Carries two motors, one above and one below, at the end of a drone's arm. Datum: pod centre, x outward along the arm, z up.

- Motor seats: centred at z = ±75 mm, each leaning 3 degrees about x so that the pod is taller toward +y. Each motor has a 42 mm spigot, 8 mm long, and four M6 screws on a 65 mm circle. Its leads leave it toward +x, from 24 mm off the shaft, and pass inward through the seat with their plug, 32 x 13 mm.
- Arm socket: bears on the face at x = -46 with a 77.4 mm spigot, 4 mm long, and four M5 screws at y = 38, z = ±71 and y = -38, z = ±67.
- Controllers: one on each flank at y = ±44, four M4 screws at x = ±30, z = ±58. Their parts reach inward within 52 x 80 mm, with corners rounded to 7 mm.
- Load: 430 N of lift from each motor.
- Open air, rain. 400 a year.

Everything bolts to the outside of a box whose section is the same all along the arm. I therefore extrude that section in 6061-T6, saw it to 92 mm and mill the seats and holes. The 3 degree leans are in the profile, so the height runs from about 145 to 155 mm across the 88 mm width.

The side walls are 5 mm, which leaves 78 mm inside for the socket's spigot. The decks are 8 mm, to give the M6 motor screws thread. Inside corners of 10 mm radius leave at least 2 mm of metal round the M5 threads, which would otherwise break into the hollow.

Each flank has a 56 x 84 mm window, 2 mm clear of the controller's parts on every side. A 16 x 36 mm slot in each deck passes the motor's plug. The outer end stays open, so hands and plugs get in.

The part in build123d (millimetres):

```python
"""Pod frame."""

import math
from build123d import *

ROTOR_LEAN = 3
PITCH = {3: 0.5, 4: 0.7, 5: 0.8, 6: 1, 8: 1.25, 12: 1, 40: 1.5}
POD = (92, 88, 150)  # along the arm, across, between the motor seats
POD_SIDE = 5
POD_DECK = 8
POD_FILLET = 10
POD_SCREW = (38, 6)  # from the middle, below the seat
POD_TAP = 12
POD_WINDOW = (56, 84, 10)
LEAD_HOLE = (33, 16, 36, 5)  # it passes the motor's plug: from the shaft, length, width, corner radius
ESC_SCREW = (30, 58)
BASE_BOSS = (42, 8)  # diameter, spigot's length
BASE_PCD = 65


def sin(a):
    return math.sin(math.radians(a))


def cos(a):
    return math.cos(math.radians(a))


def tan(a):
    return math.tan(math.radians(a))


def polar(r, a):
    return (r * cos(a), r * sin(a))


def corners(x, y):
    return [(x, y), (-x, y), (-x, -y), (x, -y)]


def bolt_circle(pcd):
    return [polar(pcd / 2, a) for a in (45, 135, 225, 315)]


POD_HOLES = [(s * POD_SCREW[0], e * (POD[2] / 2 + s * POD_SCREW[0] * tan(ROTOR_LEAN) - POD_SCREW[1])) for s in (1, -1) for e in (1, -1)]
POD_SEATS = [Pos(0, 0, POD[2] / 2) * Rot(ROTOR_LEAN, 0, 0), Pos(0, 0, -POD[2] / 2) * Rot(180 - ROTOR_LEAN, 0, 0)]
BELOW = (Align.CENTER, Align.CENTER, Align.MAX)


def drilled(d, depth):
    """A hole down from each current location."""
    Cylinder(d / 2, depth, align=BELOW, mode=Mode.SUBTRACT)


def tapped(d, depth):
    """A blind thread, with the tap drill three pitches deeper."""
    drilled(d, depth)
    drilled(d - PITCH[d], depth + 3 * PITCH[d])


def pod_outline(side=0, deck=0):
    """The wedge across the arm, as (y, z): each motor seat leans ROTOR_LEAN."""
    y = POD[1] / 2 - side
    return [(s * y, e * (POD[2] / 2 - deck + s * y * tan(ROTOR_LEAN))) for s, e in ((1, 1), (-1, 1), (-1, -1), (1, -1))]


def pod_section():
    with BuildSketch() as room:
        Polygon(*pod_outline(POD_SIDE, POD_DECK), align=None)
        fillet(room.vertices(), POD_FILLET)
    with BuildSketch() as section:
        Polygon(*pod_outline(), align=None)
        add(room.sketch, mode=Mode.SUBTRACT)
    return section.sketch


with BuildPart() as frame:
    extrude(Plane.YZ * pod_section(), amount=POD[0] / 2, both=True)
    for seat in POD_SEATS:
        with Locations(seat):
            drilled(BASE_BOSS[0] + 0.1, POD_DECK + 2)
            with Locations(*bolt_circle(BASE_PCD)):
                drilled(6, POD_DECK + 2)
        with BuildSketch(Plane(seat)):
            with Locations((LEAD_HOLE[0], 0)):
                RectangleRounded(*LEAD_HOLE[1:])
        extrude(amount=-POD_DECK - 2, mode=Mode.SUBTRACT)
    with BuildSketch(Plane.XZ):
        RectangleRounded(*POD_WINDOW)
    extrude(amount=POD[1], both=True, mode=Mode.SUBTRACT)
    with Locations(*[Rot(a, 0, 0) * Pos(x, z, POD[1] / 2) for a in (90, -90) for x, z in corners(*ESC_SCREW)]):
        drilled(4, POD_SIDE + 3)
    with Locations(*[Pos(-POD[0] / 2, y, z) * Rot(0, -90, 0) for y, z in POD_HOLES]):
        tapped(5, POD_TAP)

result = frame.part
```
